A hand knob on a robotic mower raises and lowers the cutter motor by 30 mm. This part joins knob and motor carriage; 20,000 a year.

Zero is the top of the housing's bearing, z up.
- Bearing: 12.3 mm bore from 0 to −4.4, with a seat at its top for a 12 x 1.5 O-ring.
- Knob: rests on the bearing. Recess 12.2 mm to +1.2; then a 10.7 mm socket with flats 7.8 mm apart, both narrowing upward by 0.6° a side, ending on this part's top at +11. A 3.5 mm thread-forming screw comes from above.
- Fixed roof: 17 mm hole from −13.5 to −16.
- Carriage nut: nylon with 30% glass, 3 mm thick, four-start right-hand thread of 36 mm lead, 30.5 mm over its grooves and 26.3 mm inside. Its underside travels from −53 to −23.
- Motor top: rises to −61.

The carriage weighs 10 N. Hands may apply 1 N m at the end stops. Damp.

Acetal slides well on nylon without grease and hardly swells, so I mould the screw in it. The nut's glass scours acetal, but the carriage's 10 N puts only 0.2 MPa on the flanks, and a hand turns them seldom. Four slides around it form the neck and the thread, which no straight pull could release. The journal, 5 mm long, draws straight out of an undivided cavity above them, so that no parting line crosses the O-ring's track.

The thread is 30 mm across and 2.1 mm deep, and runs from −55 to −17. That covers the nut at both ends of travel and clears the motor by 6 mm. If 1 N m meets a stop, the push is at most 2π / 0.036 = 175 N, or about 3 MPa on the four flanks in the nut.

Above it a 15 mm neck passes the roof and ends 0.4 mm under the bearing, as end play. The 12 mm journal has a slim taper at its top, so that the O-ring slips on uncut. Two flats, 7.6 mm apart at their foot and 7.35 mm at the top, follow the socket's taper and take the knob.

A solid screw this thick would sink, so the core hollows it to walls of about 1.5 to 2.4 mm between the threads and in the neck and journal. Under the thread's crests and at the round sides of the drive end, 3.6 to 3.9 mm remain. These may sink a little, but they neither seal nor carry the load.

The part in build123d (millimetres):

```python
"""Lift screw, about the z axis. Here z counts from the ground under the mower: the bearing's top, the brief's zero, is at z = 203."""

import math
from build123d import *

DRAFT = 1.0  # degrees, on mouldings where no other is given
SHORT_PILOT = 2.8
TOWER_Z = 203
CUP_TOP = 165
DRUM_ROOF = 187
LIFT_D = 30
LIFT_DEPTH = 2.1
LIFT_LEAD = 36
LIFT_STARTS = 4
LIFT_FOOT = 148
LIFT_TOP = 214
JOURNAL = 12
LIFT_FLATS = 7.6
LIFT_NECK, TOWER_BEARING, END_PLAY = 15, 198.6, 0.4  # the screw runs in the housing's bearing alone; the fixed roof stands 1 clear of it
JOURNAL_LEAD_IN = (0.35, 1)


def tan(degrees):
    return math.tan(math.radians(degrees))


def polar(radius, degrees, about=(0, 0)):
    return about[0] + radius * math.cos(math.radians(degrees)), about[1] + radius * math.sin(math.radians(degrees))


def oblong(x0, x1, half, r=0, y=0):
    return [(x0, y - half, r), (x1, y - half, r), (x1, y + half, r), (x0, y + half, r)]


def outline(corners, inset=0.0, z=0.0):
    """A closed wire through corners (x, y, radius), anticlockwise, moved inward by inset."""
    spots = [Vector(c[0], c[1], z) for c in corners]
    bends, edges = [], []
    for k, corner in enumerate(corners):
        come, go = (spots[k] - spots[k - 1]).normalized(), (spots[(k + 1) % len(spots)] - spots[k]).normalized()
        turn = math.atan2(come.cross(go).Z, come.dot(go))
        inward = Vector(0, 0, 1).cross(come + go).normalized()
        tip = spots[k] + inward * (inset / math.cos(turn / 2))
        r = max(corner[2] - inset * math.copysign(1, turn), 0.3) if len(corner) > 2 and corner[2] else 0
        leg = r * abs(math.tan(turn / 2))
        bends.append((tip - come * leg, tip + inward * math.copysign(r / math.cos(turn / 2) - r, turn), tip + go * leg, r))
    for k, (start, middle, end, r) in enumerate(bends):
        assert (start - bends[k - 1][2]).dot(spots[k] - spots[k - 1]) > 0, f"no room for the radius at {corners[k]}"
        edges.append(Edge.make_line(bends[k - 1][2], start))
        if r:
            edges.append(Edge.make_three_point_arc(start, middle, end))
    return Wire(edges)


def stack(corners, *levels):
    """A solid through one outline at several levels (z, inset)."""
    return Solid.make_loft([outline(corners, inset, z) for z, inset in levels], ruled=True)


def prism(corners, z0, z1, inset=0.0, draft=DRAFT):
    """An outline drawn from z0 to z1, narrowing by its draft."""
    if not draft:
        return Solid.extrude(Face(outline(corners, inset, z0)), (0, 0, z1 - z0))
    return stack(corners, (z0, inset), (z1, inset + abs(z1 - z0) * tan(draft)))


def turned(*profile, at=(0, 0)):
    """A profile (r, z, fillet) turned about an upright axis."""
    return Solid.revolve(Plane.XZ * Face(outline(profile)), 360, Axis.Z).translate((at[0], at[1], 0))


def post(d, z0, z1, at=(0, 0), draft=DRAFT):
    """A round boss, d across at z0, narrowing toward z1 by its draft."""
    return turned((0, z0), (d / 2, z0), (d / 2 - abs(z1 - z0) * tan(draft), z1), (0, z1), at=at)


def pin(d, z0, z1, at=(0, 0)):
    """A straight round pin or hole."""
    return post(d, z0, z1, at, 0)


def evenly(count, first=0):
    return [first + k * 360 / count for k in range(count)]


def cut(*solids):
    add(list(solids), mode=Mode.SUBTRACT)


def lift_thread(z0, z1, play):
    """The four-start screw between two levels, larger by play."""
    crest, root = LIFT_D / 2 + play, LIFT_D / 2 - LIFT_DEPTH + play
    per_mm = 360 / LIFT_LEAD
    half = lambda r: (1.25 + play * 1.1 + (crest - r) * tan(32)) * per_mm
    at = lambda r, a: (*polar(r, a + (z0 - CUP_TOP) * per_mm), z0)
    middle, edges = (crest + root) / 2, []
    for a in evenly(LIFT_STARTS):
        edges += [Edge.make_three_point_arc(*(at(r, a - half(r)) for r in (root, middle, crest))), Edge.make_three_point_arc(*(at(crest, a + k * half(crest)) for k in (-1, 0, 1))),
                  Edge.make_three_point_arc(*(at(r, a + half(r)) for r in (crest, middle, root))),
                  Edge.make_three_point_arc(at(root, a + half(root)), at(root, a + 180 / LIFT_STARTS), at(root, a + 360 / LIFT_STARTS - half(root)))]
    return Solid.extrude_linear_with_rotation(Face(Wire(edges)), (0, 0, z0), (0, 0, z1 - z0), (z1 - z0) * per_mm)


def knob_flats(play):
    """The screw's drive end, with two flats."""
    return post(JOURNAL - 1.5 + 2 * play, TOWER_Z, LIFT_TOP, draft=0.6) & prism(oblong(-LIFT_FLATS / 2 - play, LIFT_FLATS / 2 + play, JOURNAL), TOWER_Z - 1, LIFT_TOP + 1, draft=0.6)


shoulder, neck, root = DRUM_ROOF - 1, TOWER_BEARING - END_PLAY, LIFT_D / 2 - LIFT_DEPTH
r, (taper, nose_long) = JOURNAL / 2, JOURNAL_LEAD_IN
journal = turned((0, neck - 1), (r, neck - 1), (r, TOWER_Z), (r - taper, TOWER_Z + nose_long), (0, TOWER_Z + nose_long))
with BuildPart() as part:
    add([lift_thread(LIFT_FOOT, shoulder, 0), pin(LIFT_NECK, shoulder - 1, neck), journal, knob_flats(0)])
    cut(turned((0, LIFT_FOOT), (root - 1.45, LIFT_FOOT), (root - 1.8, shoulder - 2.4), (LIFT_NECK / 2 - 2.2, shoulder - 2.4), (LIFT_NECK / 2 - 2.35, neck - 2.2),
               (JOURNAL / 2 - 2.3, neck - 2.2), (JOURNAL / 2 - 2.4, TOWER_Z - 0.6), (0, TOWER_Z - 0.6)))
    cut(post(SHORT_PILOT, LIFT_TOP, TOWER_Z + 1.4, draft=0.55))

result = part.part
```
